A model car's right front wheel needs a carrier that turns 30° each way about an upright kingpin. From the kingpin axis at the top of its fixed foot, a brass sleeve 4 mm across stands up 5.8 mm, and a 2.2 mm thread-forming screw runs through it to 12.8 mm. The wheel's axle lies 6.3 mm up. Its bush is clamped against the carrier 19.7 mm outboard by an M3 screw that reaches 5.4 mm further in. The tie rod's pivot is 17.5 mm straight ahead: a 3 mm sleeve, from 0.4 to 4.9 mm up. The bracket's wall stands 4.5 mm inboard and reaches 5.5 mm ahead and behind; the frame's ribs are 14.8 mm up. The wheel carries 13 N, 22.5 mm outboard, and the rod pushes with up to 10 N. Sixty a year, for a workshop without moulds.

I print this solid in PETG on its flat underside, then drill both pivots in one jig, because their 17.5 mm spacing sets the steering.

The body is 8 mm wide and 10.8 mm high, with 0.5 mm of end play over the foot. The kingpin sleeve seats 5.3 mm deep. Above it the screw bites through 5.5 mm of plastic and clamps the sleeve, so smooth brass, not a thread, turns in the foot. A melted-in brass insert takes the M3 screw, which plastic threads would not hold through repeated wheel changes.

The steering arm leaves the body 5.5 to 11.5 mm outboard and bends back to the pivot. A straight arm 7 mm wide would hit the bracket at full lock, where the wall's corner comes within 1.2 mm of its centre line.

The arm is 4.2 mm thick, 0.3 mm less than the sleeve's length, so it turns freely. The rod's 10 N bends it to about 5.5 MPa.

CAD program (FreeCAD, mm):

```python
"""Right knuckle. Origin on the kingpin, on its underside."""

import math

import FreeCAD as App
import Part
from FreeCAD import Vector

lead_in = 0.4
pilot_d = 1.8
wheel_d = 40
wheel_seat = 36  # centre line to the wheels' inner faces
axle_z = wheel_d / 2
end_play = 0.6
insert_d = 4
insert_hole = 7
kingpin_y = 16
steering_arm = 17.5
sleeve_play = 0.1
sleeve_lead_in = 0.3
kingpin_sleeve = dict(d=4, length=11.5, flange_d=7, flange=0.5)
pivot_sleeve = dict(d=3, length=4.5, flange_d=4.5, flange=0.3)
pivot_bore = pivot_sleeve["d"] + sleeve_play
foot_top, foot_thick = 13.7, 5.7
kingpin_play = 0.5  # end play between foot and knuckle
knuckle_z = foot_top + kingpin_play
knuckle_wide, knuckle_high = 8, 10.8
kingpin_seat = kingpin_sleeve["length"] - foot_thick - kingpin_play
knuckle_length = wheel_seat - end_play / 2 - kingpin_y
arm_thick, arm_wide, arm_inner, arm_outer, arm_elbow = 4.2, 7, 5.5, 11.5, 11.5


def countersunk(radius, lead, depth, point, direction):
    """A hole from point along direction, with a 45 degree lead-in."""
    hole = Part.makeCylinder(radius, depth, point, direction)
    return hole.fuse(Part.makeCone(radius + lead, radius, lead, point, direction))


up = Vector(0, 0, 1)

r = knuckle_wide / 2
sides = Part.makePolygon([Vector(-r, 0, 0), Vector(-r, -knuckle_length, 0), Vector(r, -knuckle_length, 0), Vector(r, 0, 0)])
nose = Part.Arc(Vector(r, 0, 0), Vector(0, r, 0), Vector(-r, 0, 0)).toShape()
body = Part.Face(Part.Wire(sides.Edges + [nose])).extrude(up * knuckle_high)

r = arm_wide / 2
diagonal = r * math.sqrt(0.5)
inside = Part.makePolygon([
    Vector(steering_arm - r, 0, 0),
    Vector(arm_elbow, -arm_inner, 0),
    Vector(0, -arm_inner, 0),
    Vector(0, -arm_outer, 0),
    Vector(steering_arm, -arm_outer, 0),
])
corner = Part.Arc(
    Vector(steering_arm, -arm_outer, 0),
    Vector(steering_arm + diagonal, -arm_outer + r - diagonal, 0),
    Vector(steering_arm + r, -arm_outer + r, 0),
).toShape()
outside = Part.LineSegment(Vector(steering_arm + r, -arm_outer + r, 0), Vector(steering_arm + r, 0, 0)).toShape()
tip = Part.Arc(Vector(steering_arm + r, 0, 0), Vector(steering_arm, r, 0), Vector(steering_arm - r, 0, 0)).toShape()
arm = Part.Face(Part.Wire(inside.Edges + [corner, outside, tip])).extrude(up * arm_thick)

knuckle = body.fuse(arm).removeSplitter()
knuckle = knuckle.cut(countersunk(kingpin_sleeve["d"] / 2, sleeve_lead_in, kingpin_seat, Vector(0, 0, 0), up))
knuckle = knuckle.cut(Part.makeCylinder(pilot_d / 2, knuckle_high + 1))
knuckle = knuckle.cut(countersunk(pivot_bore / 2, sleeve_lead_in, arm_thick + 1, Vector(steering_arm, 0, 0), up))
knuckle = knuckle.cut(countersunk(insert_d / 2, lead_in / 2, insert_hole, Vector(0, -knuckle_length, axle_z - knuckle_z), Vector(0, 1, 0)))

result = knuckle
Part.show(result)
```
